Design the spinning disc that breaks liquid into drops on a drone's spray head; 1,200 a year.

Take the shaft's lower end as z = 0, z up. The shaft is 5 mm across, with a flat 2.2 mm from its axis over its last 7 mm, and has an M3 thread in its end. A seal above ends at z = 11. A feed spout ends at z = 8, 24 mm from the axis. Its 1.6 mm jet leaves at z = 12, same radius, aimed at the axis and 30 degrees downward. The shroud round the disc is 72 mm across inside and ends at z = 5; the drops must leave below it.

The disc gets up to 1.3 L/min and turns at up to 10,000 rpm. The motor gives 0.03 N m. The liquid must spread evenly round the rim and leave as even drops. Crop chemicals wet it all day, and it is swapped when worn.

Fine teeth, ribs and a flatted bore at 1,200 a year point to a moulding. Acetal stands wet work and keeps its size.

The diameter is 62 mm. At 10,000 rpm, 0.022 kg/s then takes 0.022 x 1,047 x 0.031² = 0.022 N m, within the motor's 0.03. The rim runs at 32 m/s, which stresses the plastic by only about 1.5 MPa.

The jet strikes the hub about 1 mm above the shaft's end, inside a well 22 mm across. The well fills all round and spills over its edge, so one jet feeds the whole rim. Twenty-four radial ribs, 1.5 mm high, carry the film round with the disc, and 72 teeth part it at a rim 1.2 mm thick. The rim's top is at z = 2, 3 mm below the shroud.

The hub holds the shaft over 6.5 mm, the flat drives it, and one M3 screw from below releases it. The hub's top is at z = 6.5, 0.5 mm below the end of the flat. Level with it there would be no play: with a hub slightly too tall or a flat slightly too short, the round shaft would land on the hub and the disc would sit askew.

CAD program (build123d, mm):

```python
"""Disc. Its underside's middle is on z = 0; the shaft's end, which is the brief's zero, stands on the hub's floor at z = 3."""

from build123d import *

SEAT_DRAFT = 0.6
DISC_D = 62
DISC_RIBS = 24
DISC_SHAFT = 5
DISC_WELL, DISC_FACE, DISC_RIM_T, DISC_RIB, DISC_TEETH = (22, 1.8), 5, 1.2, (14, 1.2, 1.5), 72  # the well fills all round and spills over the face, whose teeth part the film
DISC_HUB = 9.5  # 0.5 below the end of the shaft's flat, so that the round shaft never lands on the hub
DISC_FLOOR = 3


def outline(points, radius=0, plane=Plane.XY):
    """A polygon with rounded corners, as a sketch on a plane."""
    area = sum(a[0] * b[1] - b[0] * a[1] for a, b in zip(points, [*points[1:], points[0]]))
    with BuildSketch(plane) as sketch:
        Polygon(*(points if area > 0 else points[::-1]), align=None)
        if radius:
            fillet(sketch.vertices(), radius)
    return sketch.sketch


def turned(profile, mode=Mode.ADD):
    """Revolves a profile of (radius, z) about z; a third number rounds that corner."""
    with BuildSketch(Plane.XZ) as section:
        add(outline([point[:2] for point in profile]))
        for r, z, radius in (point for point in profile if len(point) == 3):
            fillet(section.vertices().sort_by_distance((r, z))[0], radius)
    revolve(section.sketch.face(), Axis.Z, mode=mode)


def shaft_end(z):
    """The disc motor's shaft has a flat."""
    with BuildSketch(Plane.XY.offset(z)) as end:
        Circle(DISC_SHAFT / 2)
        with Locations((DISC_SHAFT / 2, 0)):
            Rectangle(0.6, DISC_SHAFT, mode=Mode.SUBTRACT)
    return end.sketch


r, well, floor, (long, wide, high) = DISC_D / 2, DISC_WELL[0] / 2, DISC_WELL[1], DISC_RIB
with BuildPart() as disc:
    turned([(1.6, 0), (well + 1.8, 0), (well + 2.4, 2.4), (r - 2, DISC_FACE - DISC_RIM_T), (r, DISC_FACE - DISC_RIM_T), (r, DISC_FACE), (well + 0.1, DISC_FACE), (well, floor), (4.8, floor),
            (4.6, DISC_HUB), (1.6, DISC_HUB)])
    with BuildSketch(Plane.XY.offset(DISC_FACE)):
        with PolarLocations((well + r) / 2, DISC_RIBS):
            Rectangle(long, wide)
    extrude(amount=high)
    with BuildSketch():
        with PolarLocations(r, DISC_TEETH):
            RegularPolygon(1.1, 4)
    extrude(amount=DISC_FACE, mode=Mode.SUBTRACT)
    extrude(shaft_end(DISC_FLOOR), DISC_HUB, taper=-SEAT_DRAFT, mode=Mode.SUBTRACT)

result = disc.part
```
